This link joins shin and thigh in a prosthetic knee. Datum: lower pin axis at mid-width; x forward, z toward the upper pin.

- Upper pin at z = 35. Both pins have a 10.00 mm seat to be gripped and 9.96 mm ends that must pass through.
- It runs between thrust flanges 12 mm apart.
- With the link leaning back 1.5°, a flat-topped plunger, 9.9 mm across, stands 13.5 mm ahead of the lower pin and 4.3 mm above it. It pushes up with at most 114 N. Swinging 46° forward, the link drives it down, and must itself reach into a 7 mm wide slot to do so.
- A soft bumper takes 2,100 N at x 9.0, z 18.8, square to a face tilted 24.5° upward. It needs an 8 mm seat, its floor 5.5 mm under that face, then a 3 mm hole, 5 mm deeper.
- A tooth 8.4 mm wide circles the upper pin, from 9.45 mm radius outward. It must stop at 227.7° (from x toward z) with 18.5 kN.
- Sweat; 2,000 a year.

The tooth decides the material: 18.5 kN on less than 40 mm² needs hardened steel, and sweat asks for stainless. I cast 420 to shape, harden it, then grind the eyes and the side faces.

The back is flat, 9.5 mm behind the pins. A notch 9.2 mm wide clears the tooth and ends in a shoulder pointing at the upper pin. They meet from 9.6 to 14.1 mm out, on 38 mm², at about 490 MPa. A 0.5 mm radius eases the notch's corner, the most stressed spot.

The link is 11.8 mm wide, leaving 0.2 mm of play. Its eyes are 9.97 mm, so they grip the pin seats by 0.03 mm and let the ends through.

A 6 mm wide lever reaches forward to a 3 mm radius tip. Its underside rises 12° toward the link, so only the tip touches the plunger. The bumper's seat and hole are cut square to the struck face.

CAD program (build123d, mm):

```python
"""Rear link."""

import math
from build123d import *

ON_BASE = (Align.CENTER, Align.CENTER, Align.MIN)


def polar(length, angle, start=(0, 0)):
    return Vector(start) + Vector(length, 0).rotate(Axis.Z, angle)


def heading(way):
    return math.degrees(math.atan2(way.Y, way.X))


def apex(first, second, to_first, to_second):
    """The corner of a triangle, on the left of the way from first to second."""
    base = (second - first).length
    opening = math.degrees(math.acos((base**2 + to_first**2 - to_second**2) / (2 * base * to_first)))
    return polar(to_first, heading(second - first) + opening, first)


def tan(angle):
    return math.tan(math.radians(angle))


# Linkage, from the plunger's axis: A is the lower pin and D the upper one; the front bars join B on the shin to C on the thigh
LOWER_SPAN = 28  # A to B
BAR_SPAN = 48  # B to C
UPPER_SPAN = 23  # C to D
LINK_SPAN = 35  # D to A
LINK_LEAN = 1.5  # backward, with the knee straight
SPRING_OFFSET = 13.5  # plunger ahead of A
FLEXION = 120
A = Vector(-SPRING_OFFSET, 0)
B = A + Vector(LOWER_SPAN, 0)
D = polar(LINK_SPAN, 90 + LINK_LEAN, A)
C = apex(D, B, UPPER_SPAN, BAR_SPAN)


def swing(flexion):
    """Forward turn of the rear link and of the front bars at a knee angle."""
    upper = (C - D).rotate(Axis.Z, flexion)
    d = apex(A, B - upper, LINK_SPAN, BAR_SPAN)
    return heading(D - A) - heading(d - A), heading(C - B) - heading(d + upper - B)


LEAD_IN = 0.3
NOSE_ANGLE = 26  # upward tilt of the thigh's stop screw, whose soft tip strikes the bumper
BACK_LEAN = 19  # forward lean of the tooth's striking face, which points at D, with the knee straight
STOP_LINE = -18.5  # axis of the stop screw, below D
LINK_W = 11.8
LINK_BACK = 9.5
LINK_FOOT_R, LINK_HUB_R = 8.5, 9  # round A, clear of the plunger, and round D
LINK_NECK_R = 7  # under the upper hub
LINK_EDGE_R = 0.5
LINK_FRONT = 6.7  # at the top of the lever
LINK_FRONT_LEAN = 7
LINK_BORE = 9.97  # ground under, to grip the pins
LEVER_TIP = Vector(13, 7)
LEVER_R = 3
LEVER_W = 6
LEVER_TOP = LEVER_TIP.Y + LEVER_R
LEVER_RELIEF = 12  # its underside rises toward the link, so that only the tip bears on the plunger, also when the squeezed bumper lets the link lean further back
FLEXION_SPARE = 1  # beyond the rated flexion, for the scatter of the cast faces
NOTCH_W = 9.2
NOTCH_R = LINK_HUB_R + 0.05
SHOULDER_ANGLE = 90 - BACK_LEAN - LINK_LEAN + FLEXION + FLEXION_SPARE + swing(FLEXION + FLEXION_SPARE)[0]  # seen from the rear link
STOP_FACE = 1.5  # where the screw's soft tip meets the bumper, from D along the screw
STOP_SLOPE = NOSE_ANGLE - LINK_LEAN  # of the screw, seen from the rear link
STRUCK = Vector(0, LINK_SPAN) + Vector(STOP_FACE, STOP_LINE).rotate(Axis.Z, STOP_SLOPE)
POCKET = (8, 5.5)  # across, and its floor under the bumper's face
PEG_HOLE = (3, 5)  # under the bumper's seat: across, deep


def side_edges(part, width):
    """The outlines of both side faces."""
    return [edge for edge in part.edges() if all(abs(abs((edge @ t).Y) - width / 2) < 1e-4 for t in (0, 0.5, 1))]


def nearest(shapes, point):
    return shapes.sort_by_distance(Vector(point))[0]


def link_front(height):
    """The rear link's sloping front face."""
    return LINK_FRONT - (height - LEVER_TOP) * tan(LINK_FRONT_LEAN)


def bumper_plane(depth):
    """Square to the stop screw, so far under the bumper's face, in the rear link's coordinates; z points to the screw."""
    at, way = polar(-depth, STOP_SLOPE, STRUCK), polar(1, STOP_SLOPE)
    return Plane((at.X, 0, at.Y), x_dir=(0, 1, 0), z_dir=(way.X, 0, way.Y))


def link_form():
    """The outside of the rear link."""
    with BuildPart() as link:
        with BuildSketch(Plane.XZ) as outline:
            Polygon((-LINK_BACK, 0), (2 * LINK_FOOT_R - LINK_BACK, 0), (LINK_FRONT, LEVER_TOP), (link_front(LINK_SPAN), LINK_SPAN), (-LINK_BACK, LINK_SPAN), align=None)
            with Locations((LINK_FOOT_R - LINK_BACK, 0)):
                Circle(LINK_FOOT_R)
            with Locations((-LINK_BACK, LINK_SPAN)):
                SlotOverall(LINK_BACK + LINK_HUB_R, 2 * LINK_HUB_R, align=(Align.MIN, Align.CENTER))
            fillet(outline.vertices().filter_by(lambda v: v.X > 0 and LINK_SPAN / 2 < v.Y < LINK_SPAN - 1), LINK_NECK_R)
        extrude(amount=LINK_W / 2, both=True)
        fillet(side_edges(link, LINK_W), LINK_EDGE_R)
        with BuildSketch(Plane.XZ):
            under = polar(LEVER_R, -90 - LEVER_RELIEF, LEVER_TIP)
            Polygon((0, LEVER_TOP), polar(-LEVER_TIP.X, -LEVER_RELIEF, under), under, (LEVER_TIP.X, LEVER_TOP), align=None)
            with Locations(LEVER_TIP):
                Circle(LEVER_R)
        extrude(amount=LEVER_W / 2, both=True)
    return link.part


def link_notch():
    """The way of the tooth round the link's upper hub, down to the shoulder that stops it."""
    with BuildPart() as notch:
        with BuildSketch(Plane.XZ.shift_origin((0, 0, LINK_SPAN))) as sweep:
            foot = polar(LINK_SPAN, SHOULDER_ANGLE)
            Polygon((0, 0), (0, LINK_SPAN / 2), (foot.X, LINK_SPAN / 2), foot, align=None)
            Circle(NOTCH_R, mode=Mode.SUBTRACT)
            fillet(nearest(sweep.vertices(), polar(NOTCH_R, SHOULDER_ANGLE)), LINK_EDGE_R)
        extrude(amount=NOTCH_W / 2, both=True)
    return notch.part


with BuildPart() as link:
    add(link_form())
    add(link_notch(), mode=Mode.SUBTRACT)
    with Locations(*[Plane((0, side * LINK_W / 2, z), z_dir=(0, side, 0)) for z in (0, LINK_SPAN) for side in (-1, 1)]):
        CounterSinkHole(LINK_BORE / 2, LINK_BORE / 2 + LEAD_IN, LINK_W, counter_sink_angle=90)
    with Locations(bumper_plane(POCKET[1])):
        Cylinder(POCKET[0] / 2, POCKET[1], align=ON_BASE, mode=Mode.SUBTRACT)
        CounterSinkHole(PEG_HOLE[0] / 2, PEG_HOLE[0] / 2 + LEAD_IN, PEG_HOLE[1], counter_sink_angle=90)

result = link.part
```
